We need a corner piece that joins a robot's upright side plate to the flat deck across its top, 12,000 a year. Take x from the side plate's inner face, y along the plate and z up from the centre of its hole group.

The side plate has four 4.3 mm holes at y ±5, z ±5. The deck's underside lies at z = 12. Its M4 screw comes down at x = 20, at y = +5 or -5 depending on the corner, and one piece must suit all four corners. The next grid position toward the side plate, for other builds, is at x = 10.

The next bracket stands 30 mm along the plate, and at least 8 mm must stay open between the two for leads. A battery seat begins at x = 26. Pupils tighten every screw from outside with a single key. When the robot is lifted by its top, one bracket takes up to 3.5 N at the deck screw.

With one key and nobody holding a nut, the threads have to be in the bracket itself. I saw it from extruded 6061 angle: the section is constant, so it needs neither a press tool nor a bend. It is then drilled and tapped in a jig, tumbled, and painted with its holes plugged, because paint in the threads would bind the screws.

It is 20 mm wide, which leaves 10 mm to its neighbour. The leg is 22 mm high and covers all four plate holes. The arm is 25 mm long and stops 1 mm short of the battery seat. Both are 2 mm thick, about three turns of M4 thread.

All eight holes are tapped and lie symmetrically about the middle, so the piece can be turned round for any corner. The load is slight: 3.5 N x 18 mm at the corner, on 13 mm³, gives about 5 MPa.

The model, in FreeCAD:

```python
"""Angle bracket. The leg lies on x = 0, against the side plate; all eight holes are tapped M4."""

import FreeCAD as App
import Part
from FreeCAD import Vector

PITCH = 10
SHEET = 2
M4 = 4
SIDES = (1, -1)  # signs of the holes' places about the middle
FRAME_X = 55  # from the robot's middle to the side plate's inner face; DECK_SCREW_X is also from the middle
BRACKET_W, BRACKET_TOP, BRACKET_LEG, BRACKET_ARM = 20, 12, 22, 25
DECK_SCREW_X = 35
BRACKET_HOLES = [(y * PITCH / 2, z * PITCH / 2) for y in SIDES for z in SIDES]
BRACKET_FOOT = BRACKET_TOP - BRACKET_LEG
BRACKET_SECTION = [(0, BRACKET_FOOT), (SHEET, BRACKET_FOOT), (SHEET, BRACKET_TOP - SHEET), (BRACKET_ARM, BRACKET_TOP - SHEET), (BRACKET_ARM, BRACKET_TOP), (0, BRACKET_TOP)]
BRACKET_ARM_HOLES = [(FRAME_X - DECK_SCREW_X - k * PITCH, y * PITCH / 2) for k in (0, 1) for y in SIDES]

points = [Vector(x, -BRACKET_W / 2, z) for x, z in BRACKET_SECTION]
section = Part.Face(Part.makePolygon(points + points[:1]))
bracket = section.extrude(Vector(0, BRACKET_W, 0))

holes = [Part.makeCylinder(M4 / 2, SHEET, Vector(0, y, z), Vector(1, 0, 0)) for y, z in BRACKET_HOLES]
holes += [Part.makeCylinder(M4 / 2, SHEET, Vector(x, y, BRACKET_TOP - SHEET)) for x, y in BRACKET_ARM_HOLES]

result = bracket.cut(holes)
Part.show(result)
```
